- A lantern's door carries a spring latch. This part, on the post beside the door, is what the latch snaps over. It also stops the door.
- Datum: the post's outer corner, a right angle with a 1.2 mm radius.
- The closing door presents an upright edge, 0.6 mm thick, between 1.0 and 1.6 mm behind the post's front face. It must stop 0.8 mm off the side face.
- The latch ends in a round nose, 4 mm across and 17 mm tall. With the door shut, its centre is 9.1 mm from the corner and 3.4 mm off the front face, pressing towards the post with about 5 N.
- As the door opens, the nose moves along the front face towards the corner.
- It should lift by 1.5 to 2 mm on the way, then pull the door home when closing.
- Friction on paint can reach 0.5.
- 20,000 a year.

Stop and ramp lie on two faces of one corner, so a single bent strip can do both. It is 0.8 mm DC01 steel, 17 mm tall to match the nose, cut and formed on a multi-slide.

The foot lies 11.5 mm along the post's side face. Its thickness is exactly the gap the door needs, so the door's edge lands on it and no separate stop is required. The foot also takes the spot welds.

Round the corner, the strip rises from the post's face at 25°, so the arriving nose slides over the rounded corner on to a gentle ramp. The rounded crest stands 3.1 mm off the post and lifts the nose by 1.7 mm.

Beyond it the strip falls at 38°. Friction of 0.5 would hold the nose only on slopes up to 27°, so here it slides down and draws the door shut. The strip's end rests on the post, which supports the slope under the nose.

CAD program (CadQuery, mm):

```python
"""Keeper. Close round the corner of the front right post: a ramp from the post's face leads the latch's nose over the crest."""

from math import atan2, cos, degrees, radians, sin
import cadquery as cq

HALF = 75                   # centre to the outside of the posts
DOOR_X = HALF + 7.5         # outer face of the stiles
DOOR_HALF = 74
DOOR_GAP = 0.8              # the frame stands off the posts, and lets air in
LATCH_T = 0.35
LATCH_FOOT, LATCH_OUT, LATCH_LEG, LATCH_ANGLE = 12, 1, 17, 45
ROLL_D = 4                  # the finger roll, the turn behind it and the nose
CLIP_H, CLIP_L = 17, 5      # the narrower end of the strip, which lies over the keeper
CLIP_NECK = 1.5
KEEPER_T, KEEPER_R, KEEPER_FOOT = DOOR_GAP, 0.8, 11.5   # its foot is the door's stop
FLANK, FLANK_L = 38, 2.2    # slope under the nose, and its run to the crest


def step(point, length, angle):
    return point[0] + length * cos(radians(angle)), point[1] + length * sin(radians(angle))


LATCH_ROOT = (LATCH_T / 2, -LATCH_OUT)
LATCH = [(LATCH_T / 2, LATCH_FOOT), LATCH_ROOT, step(LATCH_ROOT, LATCH_LEG, 270 - LATCH_ANGLE)]
ROLL_R = (ROLL_D - LATCH_T) / 2
K = KEEPER_T / 2
ROLL_AT = step(LATCH[2], ROLL_R, 180 - LATCH_ANGLE)
NOSE_AT = (DOOR_X - HALF + ROLL_AT[0] + CLIP_NECK - CLIP_L, HALF - DOOR_HALF + ROLL_AT[1] + 4 * ROLL_R)
SEAT_AT = step(NOSE_AT, ROLL_D / 2 + K, 90 - FLANK)
TOE_L = (-SEAT_AT[1] - K * cos(radians(FLANK))) / sin(radians(FLANK))
KEEPER = [(K, KEEPER_FOOT), (K, 0), step(SEAT_AT, FLANK_L, -FLANK), step(SEAT_AT, -TOE_L, -FLANK)]


def side(offset):
    """One side of the keeper's strip, with sharp corners, `offset` to the left of its centre line."""
    foot, root, crest, toe = KEEPER
    down = -90
    ramp = degrees(atan2(crest[1] - root[1], crest[0] - root[0]))
    flank = -180 - FLANK
    return [
        step(foot, offset, down + 90),
        step(root, offset / cos(radians((ramp - down) / 2)), (down + ramp) / 2 + 90),
        step(crest, offset / cos(radians((flank - ramp) / 2)), (ramp + flank) / 2 + 90),
        step(toe, offset, flank + 90),
    ]


def bends(points):
    """Selector for the upright edges at the two bends of a side."""
    return cq.selectors.NearestToPointSelector((*points[1], 0)) + cq.selectors.NearestToPointSelector((*points[2], 0))


outer, inner = side(K), side(-K)

result = (
    cq.Workplane("XY")
    .polyline(outer + inner[::-1])
    .close()
    .extrude(CLIP_H / 2, both=True)
    .edges("|Z")
    .edges(bends(inner))
    .fillet(KEEPER_R)
    .edges("|Z")
    .edges(bends(outer))
    .fillet(KEEPER_R + KEEPER_T)
)
```
